- Leads air from a robot vacuum's filter port to the eye of its fan, and roofs the fan's housing.
- Datum: the fan's axis at the top of its housing; y toward the port, z up.
- Housing, open on top: a round of radius 37 about (-3, 4), and an outlet out to x = 48, y 14 to 40.5. Screw bosses, 2.2 mm, at (-35, -18.3), (33.6, -9.3) and (36, 42.1).
- The impeller's turning neck, 32.4 across and 30 inside, rises to z = 1.7.
- Port: 80 wide, z -1 to 8, centred on x = -26, in a wall at y = 68.9. Foam 3 thick rings it, 4 wide, and wants about 30% squeeze.
- The robot's deck is at z = 13.8; the whole duct must fit below it.
- 1.4 kPa of suction; fine dust.
- 100,000 a year.

There is little height, so the duct is a flat funnel: wide at the port, round at the fan. It is an open trough with a separate lid, because a closed one couldn't leave a simple mould. PC-ABS keeps it flat.

A 2 mm floor covers the whole housing and closes it. The walls rise to z = 9.5, so the 2 mm lid ends at 11.5, below the deck. Inside, the trough is 7.5 mm high and about 83 mm wide at its mouth, 620 mm². Its floor stands 3 mm above the port's lower edge, though, so the port faces only 6 mm of that height, 480 mm². Just before the fan's eye the funnel is down to about 50 mm, 375 mm², roughly half of the 710 mm² of a 30 mm eye. So the duct throttles the fan somewhat: the air runs nearly twice as fast there as in the eye.

The mouth stops at y = 66.7, 2.2 mm from the wall, and squeezes the foam by 27%. A flange under it reaches down to z = -3, so the foam is also backed below the port.

The hole for the impeller's neck is 33.4 mm. It leaves 0.5 mm all round: enough not to rub, and narrow enough to limit the air that leaks back. Four bosses take the lid's screws.

The part in CadQuery (millimetres):

```python
"""Duct, drawn in the robot's coordinates: the brief's datum lies at (26, -7.5, 57.5)."""

import math
import cadquery as cq

THIN = 2.0
DRAFT = 1.0
DEEP_DRAFT = 0.6
SMALL_BLEND = 0.8
SMALL_BOSS, SMALL_PILOT, SMALL_CLEAR = 4.8, 1.75, 2.5  # for 2.2 thread-forming screws
AIR_PORT = (80, 9, 61, 2.5)
FAN_AT, VOLUTE_AT, VOLUTE_R, OUTLET = (26, -7.5), (23, -3.5), 37, (74, 6.5)
DUCT_Z = 57.5
DUCT_TOP = 67
DUCT_MOUTH = (43.5, 59.2)
DUCT_NOSE_R = 21
INLET_D = 30
DUCT_SCREWS, DUCT_LID_SCREWS = [(-9, -25.8), (59.6, -16.8), (62, 34.6)], [(-45.2, 52), (45.9, 46), (6.7, -19.2), (48.4, -11)]


def lean(height, draft=DEEP_DRAFT):
    """How far a drafted wall leans over a height."""
    return height * math.tan(math.radians(draft))


def drafted(outline, z0, z1, draft=DRAFT):
    """A prism that has the outline at z0 and narrows toward z1."""
    solid = outline.extrude(abs(z1 - z0), taper=draft)
    return (solid if z1 > z0 else solid.mirror("XY")).translate((0, 0, z0))


def discs(points, d):
    return cq.Workplane("XY").pushPoints(points).circle(d / 2)


def rods(points, d, z0, z1):
    return discs(points, d).extrude(z1 - z0).translate((0, 0, z0))


def tangent(a, b):
    """The angle at which a belt, taken anticlockwise, leaves circle a (x, y, r) for circle b."""
    return math.atan2(b[1] - a[1], b[0] - a[0]) - math.acos((a[2] - b[2]) / math.dist(a[:2], b[:2]))


def on(c, t):
    return (c[0] + c[2] * math.cos(t), c[1] + c[2] * math.sin(t))


def duct_outline(inset=0, past=0):
    """A flat funnel from the bulkhead's port to the fan's eye."""
    half, mouth = DUCT_MOUTH
    end = mouth + past
    nose = (*FAN_AT, DUCT_NOSE_R - inset)
    left, right = (8 - half, 48, 8 - inset), (half - 8, 90, 8 - inset)
    t0, t1 = tangent(left, nose), tangent(nose, right)
    end_x = nose[0] + (nose[2] - (end - nose[1]) * math.sin(t1)) / math.cos(t1)
    return (
        cq.Workplane("XY")
        .moveTo(inset - half, end)
        .lineTo(inset - half, left[1])
        .threePointArc(on(left, (t0 - math.pi) / 2), on(left, t0))
        .lineTo(*on(nose, t0))
        .threePointArc(on(nose, (t0 + t1) / 2), on(nose, t1))
        .lineTo(end_x, end)
        .close()
    )


floor = DUCT_Z + THIN

# a round chamber off the impeller's axis, and its outlet
plate = (
    rods([VOLUTE_AT], 2 * VOLUTE_R, DUCT_Z, floor)
    .union(
        cq.Workplane("XY", origin=(VOLUTE_AT[0], OUTLET[1], DUCT_Z))
        .box(OUTLET[0] - VOLUTE_AT[0], VOLUTE_AT[1] + VOLUTE_R - 0.5 - OUTLET[1], THIN, centered=False)
    )
    .union(rods(DUCT_SCREWS, 6, DUCT_Z, floor))
)

# the flange under its mouth
flange = drafted(
    cq.Workplane("XY").center(0, DUCT_MOUTH[1] - THIN / 2).rect(2 * DUCT_MOUTH[0], THIN),
    DUCT_Z,
    AIR_PORT[2] - AIR_PORT[1] / 2 - THIN,
)

duct = drafted(duct_outline(), DUCT_Z, DUCT_TOP).union(plate).union(flange)

# the funnel's foot on the plate, and the flange's root
foot = cq.selectors.BoxSelector((-6, -25, floor - 0.1), (48, 30, floor + 0.1))
root = cq.selectors.BoxSelector(
    (-1, DUCT_MOUTH[1] - THIN - 0.2, DUCT_Z - 0.1), (1, DUCT_MOUTH[1] - THIN + 0.2, DUCT_Z + 0.1)
)
duct = duct.edges(foot + root).fillet(SMALL_BLEND)

boss_d = SMALL_BOSS + 2 * lean(DUCT_TOP - DUCT_Z)
duct = duct.union(drafted(discs(DUCT_LID_SCREWS, boss_d), DUCT_Z, DUCT_TOP, DEEP_DRAFT))

# the hollow, rounded along its floor
duct = duct.cut(drafted(duct_outline(THIN, 1), DUCT_TOP, floor))
duct = (
    duct.faces(cq.selectors.NearestToPointSelector((10, 24, floor)))
    .edges("not >Y")
    .fillet(THIN / 2)
)

# cored holes for thread-forming screws; they have their size 4 below the mouth
pilots = drafted(discs(DUCT_LID_SCREWS, SMALL_PILOT + 2 * lean(4)), DUCT_TOP, DUCT_Z + 1.2, DEEP_DRAFT)

result = (
    duct.cut(rods([FAN_AT], INLET_D + 3.4, DUCT_Z, floor))
    .cut(rods(DUCT_SCREWS, SMALL_CLEAR, DUCT_Z, floor))
    .cut(pilots)
)
```
